Barbells that are not in use stand on end in a holder at the side of a power rack. This part fixes the holder to the rack's rear upright. The datum is the upright's centre line, at the height of the holder's arm.

- Upright: 70 mm sideways × 50 mm front to back, corners rounded to 4 mm, powder coated. It has 11 mm holes from front to back, 10 mm outboard of the centre, 45 mm above and below the arm.
- The holder's arm, a 50 × 50 tube, runs outward from this part and is welded to it.
- A 20 kg barbell stands 208 mm out and a 10 kg bar 113 mm out.
- The customer fits it with spanners.
- One a machine, 1,500 a year.

Taken about the line of the bolts, 10 mm outboard of the upright's centre, the two bars weigh on the joint with 196 × 198 + 98 × 103 = 48,900 N·mm, or 49 N·m. Bolts 90 mm apart share that as 540 N each, which is little.

I wrap the upright with a U of 4 mm S235, laser cut and bent. It is 51 mm wide inside, so it slides over the coated tube, and the through bolts then draw it tight. Its legs are 50 mm deep, with the holes 25 mm from the web. The arm's side walls land almost on top of the legs, so the load runs into them and does not flex the web.

The length of 120 mm leaves 15 mm beyond each bolt's centre. The inside bends have a 4 mm radius, one thickness, which matches the upright's corners. Legs this deep on so narrow a web need a gooseneck punch. Powder coated after welding.

The model, in CadQuery:

```python
"""Holder channel.

The origin is on the upright's outer face, 35 mm outboard of its centre line, at the height of the arm.
z points inward, toward the centre line, and y points up.
"""

import cadquery as cq

POST = 50
WIDE = 70
PLATE = 4
FIT = 1
BOLT_HOLE = 11
HOLDER_L = 120
HOLDER_BOLTS = (-45, 45)
HOLDER_BOLT_X = 10


def channel(inside, leg, length, t):
    """A U with the inside of its web on z = 0 and its legs pointing up, bent at a radius of one thickness."""
    outer = (
        cq.Workplane("XY", origin=(0, 0, -t))
        .box(inside + 2 * t, length, leg + t, centered=(True, True, False))
        .edges("|Y and <Z")
        .fillet(2 * t)
    )
    inner = (
        cq.Workplane("XY")
        .box(inside, length, leg, centered=(True, True, False))
        .edges("|Y and <Z")
        .fillet(t)
    )
    return outer.cut(inner)


bolt_holes = (
    cq.Workplane("YZ")
    .pushPoints([(y, WIDE / 2 - HOLDER_BOLT_X) for y in HOLDER_BOLTS])
    .circle(BOLT_HOLE / 2)
    .extrude(POST, both=True)
)

result = channel(POST + FIT, POST, HOLDER_L, PLATE).cut(bolt_holes)
```
